A camera mount hangs under a drone from four of these links. Above, the links are held by springy bridges; below, they carry the mount's hanger plate. On the way they pass through a fixed deck that they must not touch in normal flight.

Heights from the top of the hanger plate:

- deck: 6.3 to 8.3 mm, with a 10 mm hole round each link
- underside of the bridge: 19.3 mm

Hanger plate and bridge are 2 mm thick, with 3.2 mm holes on the link's axis, and a driver reaches both from outside. The mount sways, and wants at least 2 mm of free way to each side in the deck's hole.

The worst pull on one link is about 21 N, at full thrust and full roll. We build 200 aircraft a year, so 800 links.

The length is set by the neighbours, 19.3 mm; the diameter is the choice. At 5 mm the link has 2.5 mm of free way all round in the deck's hole, and still 1 mm of metal round an M3 thread. The section there is 12.6 mm², so 21 N is under 2 MPa.

It is turned from 6061-T6 bar: drilled 2.5 mm right through, parted off, then faced and tapped at both ends. One through hole serves as the core of both threads.

Each end takes an M3 x 8 screw, 6 mm of which passes the 2 mm plate. The threads are 7.5 mm deep, so the screws clamp before they run out of thread.

CAD program (OpenSCAD, mm):

```openscad
// Damper sleeve. Tapped M3 from both ends; hangs the hanger plate from a bridge.

$fn = 96;

PLATE_T = 2;
M3_CORE = 2.5;
BALL_H = 11;
HANGER_GAP = 6.3;  // under the deck
DAMPER_SLEEVE_D = 5;
DAMPER_SLEEVE_L = HANGER_GAP + PLATE_T + BALL_H;
DAMPER_SLEEVE_TAP = 7.5;
eps = 0.01;

module sleeve(outside, bore, length) {
    linear_extrude(length)
        difference() {
            circle(d = outside);
            circle(d = bore);
        }
}

difference() {
    sleeve(DAMPER_SLEEVE_D, M3_CORE, DAMPER_SLEEVE_L);
    for (z = [-eps, DAMPER_SLEEVE_L - DAMPER_SLEEVE_TAP])
        translate([0, 0, z])
            cylinder(d = 3, h = DAMPER_SLEEVE_TAP + eps);
}
```
